- Passes the push of a small electric cylinder to the hollow bar that carries a plastering trowel, and so tilts the trowel by up to 34°.
- Datum: the cylinder's pin; x runs toward the wall, y up.
- Pin: 10 mm, in a plastic bush of 12 mm outside diameter with a 1 mm flange. The cylinder's fork is 14.2 mm wide inside, and its slot is 13 mm deep behind the pin.
- Bar: 40 mm square aluminium. Its flat rear face is at x = 18, from y = 14 to 54, with walls at least 5 mm thick that can take M5 threads.
- The bar's hinge is at (38, 76).
- With the trowel parked, a mortar trough lies above the lever: its underside is at y = 50, and its front wall at x = 16.
- Load: 350 N either way, along the cylinder. That is 10° off x with the trowel parked. The lever turns with the bar, so at full tilt it is 44° off the lever's own x; a pull then also lifts the eye, and a push presses it down.
- Washed daily; 300 a year.

The eye hangs below the bar, so the part is a small bracket: an eye, a short arm and an upright pad. All of that lies in one outline, and it is laser-cut from 12 mm 6061. The thickness leaves 1.2 mm in the fork beside the bush's flange. The bore is then reamed to 12 mm for the bush, and two holes are drilled through the pad.

The eye's radius is 10 mm, which leaves 4 mm round the bush and 3 mm to the bottom of the fork's slot.

Pulling is the harder case, because the lever then rocks about the pad's top at y = 47. With M5 screws at y = 25 and 40 the lower one takes about 730 N at the worst angle of the pull, 21° off x. The pad is 10 mm thick and weakest across that screw's 5.5 mm hole, where bending is 350 x 28.2 / (6.5 x 10² / 6) = 91 MPa. The 28.2 mm is the distance from the pin to the middle of that section, at (13, 25); the pull has all of it as its arm about halfway through the tilt. In a push the bar's own face backs the pad.

The part in CadQuery (millimetres):

```python
"""Tilt lever. Origin in the middle of the bore."""

import math
import cadquery as cq

TROUGH_Y = 750
TROUGH_DEEP = 116
TROUGH_WALL_Y = TROUGH_Y + TROUGH_DEEP
KNUCKLE_T = 12
KNUCKLE_H = 22
KNUCKLE_R = 10
HINGE_Y = TROUGH_WALL_Y + KNUCKLE_H
HINGE_Z = 2848
HINGE_BUSH = 12
CARRIER = 40
CARRIER_Z = HINGE_Z - KNUCKLE_H - CARRIER / 2
LEVER_Y, LEVER_Z, LEVER_PAD, LEVER_HOLES = 850, 2772, 10, (-9, 6)
CLEAR = {3: 3.4, 4: 4.5, 5: 5.5, 6: 6.6, 8: 9, 10: 11, 12: 12.5}
LEAD_IN = 0.5


def sin(degrees):
    return math.sin(math.radians(degrees))


def cos(degrees):
    return math.cos(math.radians(degrees))


face, middle = HINGE_Y - CARRIER / 2 - LEVER_Y, CARRIER_Z - LEVER_Z
arm = (
    cq.Workplane("XY")
    .polyline([
        (KNUCKLE_R * cos(45), -KNUCKLE_R * sin(45)),
        (face, 6),
        (face, middle + 13),
        (face - LEVER_PAD, middle + 13),
        (face - LEVER_PAD, middle - 15),
        (-KNUCKLE_R * cos(45), KNUCKLE_R * sin(45)),
    ])
    .close()
    .extrude(KNUCKLE_T / 2, both=True)
)
lever = (
    cq.Workplane("XY")
    .circle(KNUCKLE_R)
    .extrude(KNUCKLE_T / 2, both=True)
    .union(arm)
    .faces(">Z")
    .workplane(origin=(0, 0, 0))
    .hole(HINGE_BUSH)
)
# The bore has a lead-in at both ends.
lever = lever.edges(cq.selectors.RadiusNthSelector(0)).chamfer(LEAD_IN)
lever = (
    lever.faces(">X")
    .workplane(origin=(face, middle, 0))
    .pushPoints([(z, 0) for z in LEVER_HOLES])
    .hole(CLEAR[5], LEVER_PAD)
)

result = lever
```
